- A drone's payload hangs from this part, which itself hangs on four rubber dampers under the fuselage.
- Datum: the payload coupling's vertical axis, where it meets the level plane of the dampers' lower seats.
- Two dampers sit 26 mm to each side of the datum. The other two sit on a plane that starts 16.7 mm aft and falls aft at 52.6°; they are 66 mm down it, also 26 mm to each side.
- Each damper has a 7 mm neck with a 2 mm wide groove.
- Coupling, below: 15 mm cable bore; three M3 screws on a 22 mm circle, at 60°, 180° and 300° from aft; two M4 safety screws on a 24.6 mm circle, at 120° and 240°, whose 5 mm shoulders rest on this part.
- Cooling air enters the fuselage behind the sloping plane, from its top to about 75 mm down, and must not be choked.
- Load: 1.8 kg at 3 g, or 53 N, on the coupling's axis. Outdoors. 500 a year.

Two flat planes that meet at an angle make a sheet part with one bend. 5052-H32 takes the 2 mm inside radius without cracking, and 1.9 mm sheet fits the dampers' 2 mm grooves. All holes are laser-cut in the flat; only the upper window's top edge is milled to its line after bending.

The level part reaches 19 mm ahead of the coupling, and the slope is 92 mm long. At 67 mm wide, the plate keeps 4 mm of metal outside each damper hole.

The coupling lies in line with the level dampers, so that pair takes the weight and the sloping pair mainly steadies it. With 53 N in the middle of their 52 mm span, the 17 mm of metal left beside the holes sees about 66 MPa, a third of the yield strength.

Two windows open the slope for air: 50 x 50 mm above, and 26 x 34 mm between the lower dampers. Together they open 33 cm². The upper one must also clear the coupling's lock ring, which is 48 mm across. The ring's top lies 5.5 mm below the level part's upper face, and its rear reaches through the slope from 5.5 mm down. The window therefore starts 4 mm down, 1.5 mm clear of the ring. That is only 2 mm past the bend's end, and an edge cut there in the flat would hang over the press brake's die groove and bulge. So the laser cuts this window from 10 mm down, 8 mm past the bend's end, and the last 6 mm are milled away after bending. The safety screws pass 4.3 mm holes, tight enough to leave their 5 mm shoulders a seat.

The coupling's neck is 32 mm across, so it reaches 16 mm aft of the datum, but the flat underside ends 14.7 mm aft, where the bend begins. As drawn, the neck's rear edge would stand on the bend and hold the coupling up to 0.5 mm off its seat. That edge of the coupling needs a 1.5 mm bevel, at the rear only, since the safety screws' threads lie close to the edge farther forward.

The model, in build123d:

```python
"""Damper plate. The origin is where the upper faces of the level and the sloping part would meet."""

import math
from build123d import *

WALL = 2.0
SIDES = (-1, 1)  # left, right
M3_PASS = 3.4
KNEE = (-106, 131)
THROAT = (-155, 195)
GRILLE_TOP = 208
DAMPER = dict(ball=15, height=14, neck=7, head=12)
PLATE_T, PLATE_HALF, PLATE_BEND_R, PLATE_SLOPE, PLATE_NOSE = 1.9, 33.5, 2, 92, 19
PLATE_WINDOWS = [(29, 50, 50), (72, 26, 34)]  # middle, length and width; the upper one clears the coupling's lock ring, and its top 6 are milled after bending
DAMPER_Y, DAMPER_DOWN = 26, 66
COUPLING_X = -186
COUPLING_BORE = 15
COUPLING_PCD = 22
KEEPER_PCD = 24.6
KEEPER_PASS = 4.3


def tan(degrees):
    return math.tan(math.radians(degrees))


def polar(radius, degrees):
    return radius * math.cos(math.radians(degrees)), radius * math.sin(math.radians(degrees))


def outline(points, radius=0):
    """A polygon; a point's third number is the radius of its corner."""
    with BuildSketch() as sketch:
        with BuildLine():
            Polyline(*[tuple(p[:2]) for p in points], close=True)
        make_face()
        for p in points:
            if r := (p[2] if len(p) > 2 else radius):
                fillet(sketch.vertices().sort_by_distance((*p[:2], 0))[0], r)
    return sketch.face()


def rounded(width, height, radius, at=(0, 0)):
    return outline([(at[0] + i * width / 2, at[1] + j * height / 2) for i, j in ((-1, -1), (1, -1), (1, 1), (-1, 1))], radius)


def level(z):
    return Plane.XY.offset(z)


def flank(y):
    """Sketch coordinates are x and z."""
    return Plane.XZ.offset(-y)


def prism(face, plane, start, end):
    """The sketch extruded between two levels or flanks."""
    return Solid.extrude(plane(start) * face, plane(end).origin - plane(start).origin)


def peg(at, way, diameter, length, draft=0.0):
    """A boss or a hole from a point along a way; draft widens it as it goes."""
    plane = Plane(Vector(at), z_dir=Vector(way))
    if draft:
        return Solid.make_cone(diameter / 2, diameter / 2 + length * tan(draft), length, plane)
    return Solid.make_cylinder(diameter / 2, length, plane)


def cut(shapes):
    add(shapes, mode=Mode.SUBTRACT)


DOWN = (0, 0, -1)
CHEST_ANGLE = math.degrees(math.atan2(THROAT[1] - KNEE[1], KNEE[0] - THROAT[0]))
PLATE_Z = GRILLE_TOP - DAMPER["height"]


def chest_x(z, ahead=0.0):
    """Where a plane that lies parallel to the chest (the fuselage's sloping front, behind this plate), so far ahead of it, passes the height z."""
    return KNEE[0] - (z - KNEE[1]) / tan(CHEST_ANGLE) - ahead / math.sin(math.radians(CHEST_ANGLE))


PLATE_KNEE = (chest_x(PLATE_Z, DAMPER["height"] - WALL), 0, PLATE_Z)


def coupling_screws(start):
    return [polar(COUPLING_PCD / 2, start + 120 * i) for i in range(3)]


def keepers():
    """Two shoulder screws stand free in holes of the air grille from which the dampers hang, and take the payload over after 1.5 of travel, long before a damper pulls out"""
    return [polar(KEEPER_PCD / 2, angle) for angle in (120, 240)]


slope, centre = Rot(0, CHEST_ANGLE, 0), COUPLING_X - PLATE_KNEE[0]
end, under = (tuple((slope * Pos(PLATE_SLOPE, 0, z)).position)[::2] for z in (0, -PLATE_T))
side = [(centre - PLATE_NOSE, 0), (0, 0, PLATE_BEND_R + PLATE_T), end, under, (-PLATE_T * tan(CHEST_ANGLE / 2), -PLATE_T, PLATE_BEND_R), (centre - PLATE_NOSE, -PLATE_T)]
with BuildPart() as plate:
    add(prism(outline(side), flank, -PLATE_HALF, PLATE_HALF))
    fillet([e for e in plate.edges() if abs(e.length - PLATE_T) < 0.01 and e.geom_type == GeomType.LINE], 6)
    cut([peg((centre, s * DAMPER_Y, 0), DOWN, DAMPER["neck"], PLATE_T) for s in SIDES])
    cut([peg((centre, 0, 0), DOWN, COUPLING_BORE, PLATE_T), *[peg((centre + x, y, 0), DOWN, M3_PASS, PLATE_T) for x, y in coupling_screws(60)]])
    cut([peg((centre + x, y, 0), DOWN, KEEPER_PASS, PLATE_T) for x, y in keepers()])
    cut([slope * peg((DAMPER_DOWN, s * DAMPER_Y, 1), DOWN, DAMPER["neck"], 4) for s in SIDES])
    cut([slope * prism(rounded(long, wide, 5, (x, 0)), level, 1, -3) for x, long, wide in PLATE_WINDOWS])

result = plate.part
```
